Above a flow tank, a steel tube carrying a robotic fish tail has to be joined to the stem of a force sensor's adapter, in line and removably. Heights are from the tube's top end. The tube, 6.35 ±0.13 mm, comes from below. The stem, 6.35 mm, comes from above: its collar rests at +23 mm and its shoulder ends at +2.4 mm, from where a tang 2.95 mm thick, lying side to side, runs down into the tube's fork and carries the yaw. Two soft air tubes leave the tube's rear between -20 and -8 mm and need free room behind. Water stands at -58 mm and must not be touched. A 15 N knock from any side acts at -137 mm. Ten a year; keep it light.

A clamp has to spring, so I print it in PA12, upright for a round bore. One 68 mm column carries two slit clamps, one for the tube and one for the stem, each with an M3 screw. Its foot is 13 mm above the water.

The bore is 6.5 mm and the slit 3 mm. Closing onto a 6.22 mm tube uses only 0.9 mm of slit, which leaves room for a bore that prints wide.

An 18 mm notch behind lets the air tubes out. It starts 2 mm behind the axis, which keeps a deep spine in front. At the notch's top the knock gives 15 x 134 = 2,010 N mm, about 21 MPa on the spine, roughly half of what the nylon bears. A front gusset, 46 mm high, stiffens it further down.

A 2 mm web across the bore rests on the tube's top and sets the height. The tang passes through its 3.3 mm slot.

The model, in OpenSCAD:

```openscad
/* Holder. The lower clamp grips the rod, which is the steel tube, and the upper one the adapter's stem; the air tubes pass through the notch between them.

z = 0 is the holder's foot, 45 mm below the rod's top end; x runs to the rear from the rod's axis.
*/

$fn = 96;
EPS = 0.01;

SIDES = [-1, 1];
LEAD_IN = 0.4;
ROD_D = 6.35;
ROD_LENGTH = 165;
ROD_FOOT = 10;  // above the tail's underside, as are ROD_TOP and HOLDER_FOOT
ROD_TOP = ROD_FOOT + ROD_LENGTH;
FORK_WIDTH = 3;
HOLDER_FOOT = 130;
HOLDER_HEIGHT = 68;
HOLDER_FRONT = 6;
HOLDER_BACK = 13;
HOLDER_WIDTH = 14;
HOLDER_CORNER = 1.5;
HOLDER_BORE = ROD_D + 0.15;
HOLDER_SLIT = 3;  // the slit lets the widest printed bore close on the thinnest rod
WEB_THICK = 2;  // across the bore: it rests on the rod's top, and the tang passes through it
WEB_SLOT = FORK_WIDTH + 0.3;
NOTCH_X = 2;  // it begins behind the rod's axis, so that the spine bears a knock on the tail
NOTCH_Z = 33;
NOTCH_HEIGHT = 18;
GUSSET_THICK = 4;  // thin, so that the lower clamp still springs
GUSSET_TOE = 6;
FRONT_GUSSET = [12, 46];  // how far each stands out, and how high it reaches
SIDE_GUSSET = [6, 30];
CLAMP_X = 7;
CLAMP_Z = [15, 53];
CLAMP_HOLE = 3.4;
CLAMP_SEAT = 7.6;  // the sunk seats for the washers, and the distance between them
CLAMP_GRIP = 10.5;
SPARE_Z = 63;  // the small hole over the upper screw
SPARE_HOLE = 2.5;

// On a flank, out from the middle plane, with z pointing away from it.
module facing(side, x, out, z) {
    translate([x, side * out, z]) rotate([-side * 90, 0, 0]) children();
}

// A rib on the holder's foot, standing out along x from a wall at that distance from the rod's axis.
module gusset(wall, size) {
    reach = size[0];
    high = size[1];
    rotate([90, 0, 0])
        linear_extrude(GUSSET_THICK, center = true)
            polygon([
                [wall - LEAD_IN, 0],
                [wall + reach, 0],
                [wall + reach, GUSSET_TOE],
                [wall, high],
                [wall - LEAD_IN, high]
            ]);
}

// The block, with its rounded corners and chamfered ends.
module block() {
    hull()
        for (x = [-HOLDER_FRONT + HOLDER_CORNER, HOLDER_BACK - HOLDER_CORNER], side = SIDES)
            translate([x, side * (HOLDER_WIDTH / 2 - HOLDER_CORNER), 0]) {
                cylinder(h = HOLDER_HEIGHT, r = HOLDER_CORNER - LEAD_IN);
                translate([0, 0, LEAD_IN])
                    cylinder(h = HOLDER_HEIGHT - 2 * LEAD_IN, r = HOLDER_CORNER);
            }
}

// The bore, widening at both ends.
module bore() {
    r = HOLDER_BORE / 2;
    rotate_extrude()
        polygon([
            [0, -EPS],
            [r + LEAD_IN + EPS, -EPS],
            [r, LEAD_IN],
            [r, HOLDER_HEIGHT - LEAD_IN],
            [r + LEAD_IN + EPS, HOLDER_HEIGHT + EPS],
            [0, HOLDER_HEIGHT + EPS]
        ]);
}

// The web, rooted in the bore's wall.
module web() {
    translate([0, 0, ROD_TOP - HOLDER_FOOT])
        linear_extrude(WEB_THICK)
            difference() {
                circle(HOLDER_BORE / 2 + LEAD_IN);
                square([WEB_SLOT, HOLDER_BORE + 4 * LEAD_IN], center = true);
            }
}

// The notch and the screw holes, seen from the side.
module side_openings() {
    translate([NOTCH_X, NOTCH_Z - NOTCH_HEIGHT / 2])
        offset(r = HOLDER_CORNER) offset(delta = -HOLDER_CORNER)
            square([2 * HOLDER_BACK, NOTCH_HEIGHT]);
    for (z = CLAMP_Z)
        translate([CLAMP_X, z]) circle(d = CLAMP_HOLE);
    translate([CLAMP_X, SPARE_Z]) circle(d = SPARE_HOLE);
}

module holder() {
    difference() {
        union() {
            difference() {
                block();
                bore();
            }
            rotate([0, 0, 180]) gusset(HOLDER_FRONT, FRONT_GUSSET);
            for (side = SIDES)
                rotate([0, 0, side * 90]) gusset(HOLDER_WIDTH / 2, SIDE_GUSSET);
            web();
        }
        translate([0, -HOLDER_SLIT / 2, -EPS])
            cube([HOLDER_BACK + EPS, HOLDER_SLIT, HOLDER_HEIGHT + 2 * EPS]);
        rotate([90, 0, 0])
            linear_extrude(2 * HOLDER_WIDTH, center = true)
                side_openings();
        for (side = SIDES, z = CLAMP_Z)
            facing(side, CLAMP_X, CLAMP_GRIP / 2, z)
                cylinder(h = HOLDER_WIDTH, d = CLAMP_SEAT);
    }
}

holder();
```
